The narrow end of a trumpet's bell has to be joined to the tube that leaves the last valve.

- The valve's tube is 13.5 mm outside; the bell's tail is 12.7 mm outside. Both have an 11.7 mm bore, and they lie on one axis with 0.2 mm between their ends.
- The joint must line up the bores, hold breath pressure of 0.07 bar, and stay tight when wet.
- Posts and braces carry the bell, so allow only 20 N along the axis here.
- It is soldered on the finished valve block, and the bell is offered up to it afterwards.
- It shows, so it should look neat; the instrument is lacquered.
- 400 a year.

A short sleeve over both ends lines them up and gives the solder a lap. I turn it from brass, 10 mm long and 14.7 mm outside, so each tube gets about 5 mm.

The two tubes differ by 0.8 mm, so the bore is stepped in the middle: 13.6 mm for the valve's tube and 12.8 mm for the tail. Both leave 0.05 mm a side for solder. The step also stops the wider tube at half depth, which leaves the tail 4.8 mm.

The walls are 0.55 and 0.95 mm. On the tail's side the lap is π x 12.7 x 4.8 = 190 mm², so 20 N puts only 0.1 MPa on the solder. The outer edges have a 0.2 mm chamfer, which leaves no sharp corner under the lacquer.

CAD program (FreeCAD, mm):

```python
"""Tail ferrule."""

import FreeCAD as App
import Part
from FreeCAD import Vector

BORE = 11.7  # medium-large bore
TUBE_D = 13.5
SOLDER_GAP = 0.05
SEAT_D = TUBE_D + 2 * SOLDER_GAP  # what a tube is soldered into
EDGE = 0.2
BELL_WALL = 0.5
TAIL_D = BORE + 2 * BELL_WALL
TAIL_FERRULE = (14.7, TAIL_D + 2 * SOLDER_GAP, 10)


def make_ring_piece(d, bore, length):
    """A plain ring that stands on z = 0."""
    return Part.makeCylinder(d / 2, length).cut(Part.makeCylinder(bore / 2, length))


def make_ferrule(d, bore, length):
    """Two tubes meet in its middle; the wider comes from z = 0."""
    seat = Part.makeCylinder(SEAT_D / 2, length / 2)
    ring = make_ring_piece(d, bore, length)
    rims = [
        e
        for e in ring.Edges
        if isinstance(e.Curve, Part.Circle) and abs(e.Curve.Radius - d / 2) < 1e-6
    ]
    return ring.makeChamfer(EDGE, rims).cut(seat)


result = make_ferrule(*TAIL_FERRULE)
Part.show(result)
```
